Four switches in a splash-exposed car alarm remote need soft keys marked with a shut padlock, an open padlock, a lightning bolt and a crossed loudspeaker. Measured up from the board's face and along y from the ring end, the 2 mm switch stems stand 1.5 mm high at (±5, 28) and (±5, 15) and move 0.25 mm at 1.6 N; the front shell's inner face is at 3.0 mm and its outer at 4.2 mm, with windows 20.8 mm wide at y = 21.7 to 35.9 and 18.4 mm wide at y = 8.4 to 22.2. Between them runs a V-shaped rib, 1.7 mm wide and 0.5 mm deep, with a 1.4 mm post at y = 20.6 reaching almost to the board, and at y = 36 a lens flange, 5.8 x 2.8 x 0.8 mm, sits over a lamp; the shell's inside, 22 mm wide at y = 6.5 and 26 mm at y = 33, has 2.8 mm bosses at (±12.6, 35.2), and 100,000 mats are needed a year.

One silicone moulding of 50 Shore A makes keys, hinge and seal together. Compression moulding forms the symbols, cut 0.5 mm deep so that they cannot rub off.

Each window gets one pad for two switches, 0.2 mm clear all round and 0.1 mm below the face. A rib under its middle stands on the board as a pivot, so one half tips without the other. A 0.5 mm web flexes round the pads, and a 2.4 mm post reaches down to each stem.

The rim is 1.2 mm wide and stands 0.35 mm taller than the 3.0 mm gap. Its edge narrows to about 0.3 mm, so it seals on the board with little force. A collar round the light hole is squeezed by the same 0.35 mm under the lens.

A channel clears the V's rib, and a 1.3 mm hole grips its post, which holds the mat in place during assembly.

The part in FreeCAD (millimetres):

```python
"""Keymat, placed as in the case: z = 0 is the back of the case, and the board's face is at z = 5.8."""

import FreeCAD as App
import Part
from FreeCAD import Vector
from math import copysign, cos, radians, sin, sqrt, tan

LENGTH = 40
THICK = 10
HALF_FOOT, SIDE_ANGLE = 12.15, 4.8  # half width where the sides would reach y = 0, and their spread
TOP_R = 38
WALL = 1.2
SEAM = 5
PLAY = 0.1
ROOF = THICK - WALL
UPPER_TIP, UPPER_LOW, UPPER_HIGH = (0, 21.7), (9.5, 24.4), (10.4, 34.8)
NOTCH_TOP, NOTCH_BEND, NOTCH_LOW = (5.1, 35.9), (3, 33.5), (0, 33.1)
LOWER_TIP, LOWER_LOW, LOWER_HIGH, LOWER_VEE = (0, 8.4), (8.4, 12), (9.2, 22.2), (0, 19.8)
WINDOW_R = 0.5
LAMP_Y, LAMP_L, LAMP_W = 36, 5, 2
SPINE_W, SPINE_H, SPINE_END = 1.7, 0.5, (10.2, 23.5)  # rib behind the V between the windows
PROP_Y, PROP_D = 20.6, 1.4  # post under the point of the V
SCREWS = [(10, 4.5), (12.6, 35.2)]
BOSS_D = 2.8
BOARD_Z = SEAM
BOARD_T = 0.8
KEY_X, UPPER_KEY_Y, LOWER_KEY_Y = 5, 28, 15
SWITCH_H = 1.5
BOARD_TOP = BOARD_Z + BOARD_T
KEYS = {"lock": (-KEY_X, UPPER_KEY_Y), "unlock": (KEY_X, UPPER_KEY_Y), "auxiliary": (-KEY_X, LOWER_KEY_Y), "mute": (KEY_X, LOWER_KEY_Y)}
PAD_TOP, PAD_PLAY, PAD_EDGE = 9.9, 0.2, 0.15
GROOVE_YS, GROOVE_L, GROOVE_W, GROOVE_DEPTH = (27.3, 14.4), 7.3, 1.1, 0.5
SYMBOL_DEPTH, STROKE_W = 0.5, 0.5
LOCK_X, LOCK_Y, LOCK_W, LOCK_H, LOCK_R, SHACKLE_R, KEYHOLE_H = 5.1, 27.2, 4.5, 4.1, 0.9, 1.5, 1.4
SHUT_SHACKLE_Y, OPEN_SHACKLE_AT, OPEN_SHACKLE_ARC = 29.8, (5.4, 30.2), (-50, 220)
BOLT = [(-3.5, 19.4), (-5.3, 15.6), (-4.5, 15.6), (-5.8, 11.9), (-1.7, 17.2), (-2.4, 17.2), (-1.4, 19.4)]
BOLT_ISLAND = [(-3.2, 18.9), (-4.5, 16.1), (-3.8, 16.1), (-4.2, 14.8), (-2.7, 16.7), (-3.2, 16.7), (-2.2, 18.9)]
SPEAKER_Y, HORN, HORN_ISLAND = 15.4, ((2.5, 1), (4.8, 2.8)), ((3, 0.8), (4.3, 1.8))  # x and half height of each end
MAGNET_X, MAGNET_SIZE, MAGNET_ISLAND = 1.8, (0.8, 2.3), (0.3, 1.6)
CROSS_X, CROSS_L, CROSS_W = 6.9, 2.9, 0.7
WEB, RIM, BEAD_H, BEAD_TAPER, SQUEEZE = 0.5, 1.2, 1.2, 20, 0.35
MAT_SIDE_IN, MAT_END_IN, MAT_FOOT, MAT_R, MAT_EDGE = 2.4, 1.8, 6.7, 1.5, 0.4
POST_D, PIVOT_L, PIVOT_W = 2.4, 5, 1.2
FLANGE, FLANGE_T, GATE_ROOM, LIGHT_HOLE, COLLAR = 0.4, 0.8, 0.6, (3.6, 1.8), 0.7
WEB_Z = ROOF - WEB


def half_width(y, inset=0):
    return HALF_FOOT + y * tan(radians(SIDE_ANGLE)) - inset / cos(radians(SIDE_ANGLE))


def mirrored(points):
    """A symmetric outline from its right half."""
    return points + [(-x, y) for x, y in reversed(points) if x]


def polygon(points):
    return Part.makePolygon([Vector(x, y, 0) for x, y in points + points[:1]])


def prism(wire, z0, z1):
    return Part.Face(wire).extrude(Vector(0, 0, z1 - z0)).translated(Vector(0, 0, z0))


def round_top(solid, radius):
    top = solid.BoundBox.ZMax
    return solid.makeFillet(radius, [e for e in solid.Edges if e.BoundBox.ZMin > top - 0.01])


def left_of(side, point):
    """How far a point is to the left of a side, and the direction in which that grows."""
    start, end = side
    if isinstance(end, Vector):
        normal = Vector(start.y - end.y, end.x - start.x, 0).normalize()
        return (point - start).dot(normal), normal
    away, sign = point - start, copysign(1, end)
    return end - sign * away.Length, away * (-sign / away.Length)


def rounded(corners, arcs, radius, inset):
    """An anticlockwise outline with its corners rounded, then set in.

    Sides are straight, except those in arcs: side number to centre and radius, which is negative if clockwise.
    Corners at the end of an arc may be approximate, and smooth joints stay as they are.
    """
    points = [Vector(x, y, 0) for x, y in corners]
    count = len(points)
    sides = [arcs.get(i, (points[i], points[(i + 1) % count])) for i in range(count)]
    bends = []
    for i, point in enumerate(points):
        before, after = sides[i - 1], sides[i]
        n1, n2 = left_of(before, point)[1], left_of(after, point)[1]
        turn = n1.cross(n2).z
        if abs(turn) < 0.01:
            bends.append([point + n1 * inset])
            continue
        r = copysign(radius, turn)
        centre = point
        for _ in range(20):  # Newton's method
            (d1, n1), (d2, n2) = left_of(before, centre), left_of(after, centre)
            e1, e2, det = r - d1, r - d2, n1.cross(n2).z
            centre = centre + Vector((e1 * n2.y - e2 * n1.y) / det, (e2 * n1.x - e1 * n2.x) / det, 0)
        bends.append([centre - n * (r - inset) for n in (n1, (n1 + n2).normalize(), n2)])
    edges = []
    for i, bend in enumerate(bends):
        if len(bend) == 3:
            edges.append(Part.Arc(*bend).toShape())
        start, end = bend[-1], bends[(i + 1) % count][0]
        if i in arcs:
            centre = arcs[i][0]
            middle = centre + (start + end - centre * 2).normalize() * (start - centre).Length
            edges.append(Part.Arc(start, middle, end).toShape())
        else:
            edges.append(Part.LineSegment(start, end).toShape())
    return Part.Wire(edges)


def mat_outline(inset=0):
    """The case's outline, set in at the sides and the end, cut off square at the foot, and notched round the upper screws."""
    x, y = SCREWS[1]
    notch = BOSS_D / 2 + PAD_PLAY
    corners = mirrored(
        [(half_width(v, MAT_SIDE_IN), v) for v in (MAT_FOOT, y - notch)] + [(x - notch, y)]
    )
    arcs = {
        1: (Vector(x, y, 0), -notch),
        2: (Vector(0, LENGTH - TOP_R, 0), TOP_R - MAT_END_IN),
        3: (Vector(-x, y, 0), -notch),
    }
    return rounded(corners, arcs, MAT_R, inset)


def slot(x, y, length, width, z0, z1, angle=0):
    """A slot-shaped prism."""
    h, r = (length - width) / 2, width / 2
    a, b, c, d = Vector(-h, -r, 0), Vector(h, -r, 0), Vector(h, r, 0), Vector(-h, r, 0)
    wire = Part.Wire([
        Part.LineSegment(a, b).toShape(),
        Part.Arc(b, Vector(h + r, 0, 0), c).toShape(),
        Part.LineSegment(c, d).toShape(),
        Part.Arc(d, Vector(-h - r, 0, 0), a).toShape(),
    ])
    solid = prism(wire, z0, z1)
    solid.rotate(Vector(0, 0, 0), Vector(0, 0, 1), angle)
    return solid.translated(Vector(x, y, 0))


def oblong(length, width, z0, z1, grow=0):
    """A slot-shaped prism at the lamp."""
    return slot(0, LAMP_Y, length + 2 * grow, width + 2 * grow, z0, z1)


def lens_pocket(grow, z0, z1):
    return oblong(LAMP_L + 2 * GATE_ROOM, LAMP_W, z0, z1, FLANGE + grow)


def windows(inset=0):
    """The outlines of the key windows."""
    bend, notch_top, high = Vector(*NOTCH_BEND, 0), Vector(*NOTCH_TOP, 0), Vector(*UPPER_HIGH, 0)
    bowl = Part.Circle(Vector(-bend.x, bend.y, 0), Vector(*NOTCH_LOW, 0), bend)
    # The flank is tangent to the bowl
    normal = (bowl.Center - bend).normalize()
    chord = notch_top - bend
    flank_r = chord.dot(chord) / (2 * chord.dot(normal))
    flank = bend + normal * flank_r
    # Centre of the arc at the top
    chord = high - notch_top
    down = Vector(chord.y, -chord.x, 0).normalize()
    top = (notch_top + high) * 0.5 + down * sqrt(TOP_R**2 - (chord.Length / 2) ** 2)
    arcs = {
        2: (top, TOP_R),
        3: (flank, -flank_r),
        4: (bowl.Center, -bowl.Radius),
        5: (Vector(-flank.x, flank.y, 0), -flank_r),
        6: (Vector(-top.x, top.y, 0), TOP_R),
    }
    upper = mirrored([UPPER_TIP, UPPER_LOW, UPPER_HIGH, NOTCH_TOP, NOTCH_BEND])
    lower = mirrored([LOWER_TIP, LOWER_LOW, LOWER_HIGH, LOWER_VEE])
    return [rounded(upper, arcs, WINDOW_R, inset), rounded(lower, {}, WINDOW_R, inset)]


def spine(grow, z):
    """The band along the middle of the V between the key windows, from z down."""
    (x, y), middle, half = SPINE_END, (UPPER_TIP[1] + LOWER_VEE[1]) / 2, SPINE_W / 2 + grow
    outline = mirrored([(0, middle - half), (x + grow, y - half), (x + grow, y + half), (0, middle + half)])
    return prism(polygon(outline), z - SPINE_H, z)


def shackle(x, y, start, size):
    """A stroke along an arc round (x, y)."""

    def at(radius, part):
        angle = radians(start + part * size)
        return Vector(x + radius * cos(angle), y + radius * sin(angle), 0)

    inner = SHACKLE_R - STROKE_W
    wire = Part.Wire([
        Part.Arc(at(SHACKLE_R, 0), at(SHACKLE_R, 0.5), at(SHACKLE_R, 1)).toShape(),
        Part.LineSegment(at(SHACKLE_R, 1), at(inner, 1)).toShape(),
        Part.Arc(at(inner, 1), at(inner, 0.5), at(inner, 0)).toShape(),
        Part.LineSegment(at(inner, 0), at(SHACKLE_R, 0)).toShape(),
    ])
    return prism(wire, 0, SYMBOL_DEPTH)


def horn(ends):
    (x0, h0), (x1, h1) = ends
    return [(x0, SPEAKER_Y - h0), (x1, SPEAKER_Y - h1), (x1, SPEAKER_Y + h1), (x0, SPEAKER_Y + h0)]


def block(x, y, width, height):
    """A rectangular stroke centred on (x, y)."""
    return Part.makeBox(width, height, SYMBOL_DEPTH, Vector(x - width / 2, y - height / 2, 0))


def lock_body(inset):
    """A padlock's body, rounded at the bottom."""
    body = block(0, 0, LOCK_W - 2 * inset, LOCK_H - 2 * inset)
    lower = [e for e in body.Edges if e.BoundBox.YMax < 0 and e.BoundBox.ZLength > SYMBOL_DEPTH / 2]
    return body.makeFillet(LOCK_R - inset, lower)


def symbols():
    # Shackles, shut and open
    leg_x, leg_foot = SHACKLE_R - STROKE_W / 2, LOCK_Y + LOCK_H / 2 - STROKE_W / 2
    legs = [
        block(-LOCK_X + x, (leg_foot + SHUT_SHACKLE_Y) / 2, STROKE_W, SHUT_SHACKLE_Y - leg_foot)
        for x in (-leg_x, leg_x)
    ]
    shut = shackle(-LOCK_X, SHUT_SHACKLE_Y, 0, 180)
    opened = shackle(*OPEN_SHACKLE_AT, *OPEN_SHACKLE_ARC)
    # Padlock bodies
    keyhole = block(0, 0, STROKE_W, KEYHOLE_H)
    ring = lock_body(0).cut(lock_body(STROKE_W))
    locks = [part.translated(Vector(x, LOCK_Y, 0)) for x in (-LOCK_X, LOCK_X) for part in (ring, keyhole)]
    # Lightning bolt
    bolt = prism(polygon(BOLT), 0, SYMBOL_DEPTH).cut(prism(polygon(BOLT_ISLAND), 0, SYMBOL_DEPTH))
    # Loudspeaker and cross
    speaker = prism(polygon(horn(HORN)), 0, SYMBOL_DEPTH).cut(prism(polygon(horn(HORN_ISLAND)), 0, SYMBOL_DEPTH))
    magnet = block(MAGNET_X, SPEAKER_Y, *MAGNET_SIZE).cut(block(MAGNET_X, SPEAKER_Y, *MAGNET_ISLAND))
    cross = []
    for angle in (45, 135):
        bar = block(CROSS_X, SPEAKER_Y, CROSS_L, CROSS_W)
        bar.rotate(Vector(CROSS_X, SPEAKER_Y, 0), Vector(0, 0, 1), angle)
        cross.append(bar)
    return shut.multiFuse(legs + [opened] + locks + [bolt, speaker, magnet] + cross).removeSplitter()


bead_foot = BOARD_TOP - SQUEEZE
bead_z = bead_foot + BEAD_H
bead_in = BEAD_H * tan(radians(BEAD_TAPER))


def bead(foot_inset, inset):
    """A tapered prism between two outlines of the mat, over the height of the bead."""
    foot = mat_outline(foot_inset).translated(Vector(0, 0, bead_foot))
    top = mat_outline(inset).translated(Vector(0, 0, bead_z))
    return Part.makeLoft([foot, top], True, True)


hollow = prism(mat_outline(RIM), bead_z, WEB_Z)
mat = round_top(prism(mat_outline(), bead_z, ROOF), MAT_EDGE)
mat = mat.fuse(bead(bead_in, 0)).cut(hollow).cut(bead(RIM - bead_in, RIM))

# Channel for the rib behind the V, with a hole that grips its post
mat = mat.fuse(spine(PAD_PLAY + WEB, WEB_Z)).cut(spine(PAD_PLAY, ROOF))
mat = mat.cut(Part.makeCylinder((PROP_D - PLAY) / 2, ROOF - bead_foot, Vector(0, PROP_Y, bead_foot)))
mat = mat.removeSplitter()

# Pads
pads = [round_top(prism(outline, ROOF, PAD_TOP), PAD_EDGE) for outline in windows(PAD_PLAY)]
grooves = [slot(0, y, GROOVE_L, GROOVE_W, PAD_TOP - GROOVE_DEPTH, PAD_TOP, 90) for y in GROOVE_YS]
mat = mat.multiFuse(pads)
for groove in grooves:
    mat = mat.cut(groove)
mat = mat.cut(symbols().translated(Vector(0, 0, PAD_TOP - SYMBOL_DEPTH)))

# A post over each switch and a pivot rib under each groove
post_foot = BOARD_TOP + SWITCH_H
posts = [Part.makeCylinder(POST_D / 2, WEB_Z - post_foot, Vector(x, y, post_foot)) for x, y in KEYS.values()]
pivots = [slot(0, y, PIVOT_L, PIVOT_W, BOARD_TOP, WEB_Z, 90) for y in (UPPER_KEY_Y, LOWER_KEY_Y)]
mat = mat.multiFuse(posts + pivots)

# Seat for the lens; a collar round the light hole is squeezed by 14% between its flange and the board
mat = (
    mat.fuse(lens_pocket(WEB + PLAY, ROOF - FLANGE_T - WEB, WEB_Z))
    .fuse(oblong(*LIGHT_HOLE, BOARD_TOP - SQUEEZE, WEB_Z, COLLAR))
    .cut(lens_pocket(PLAY / 2, ROOF - FLANGE_T, ROOF))
    .cut(oblong(*LIGHT_HOLE, BOARD_TOP - SQUEEZE, ROOF))
)

result = mat.removeSplitter()
Part.show(result)
```
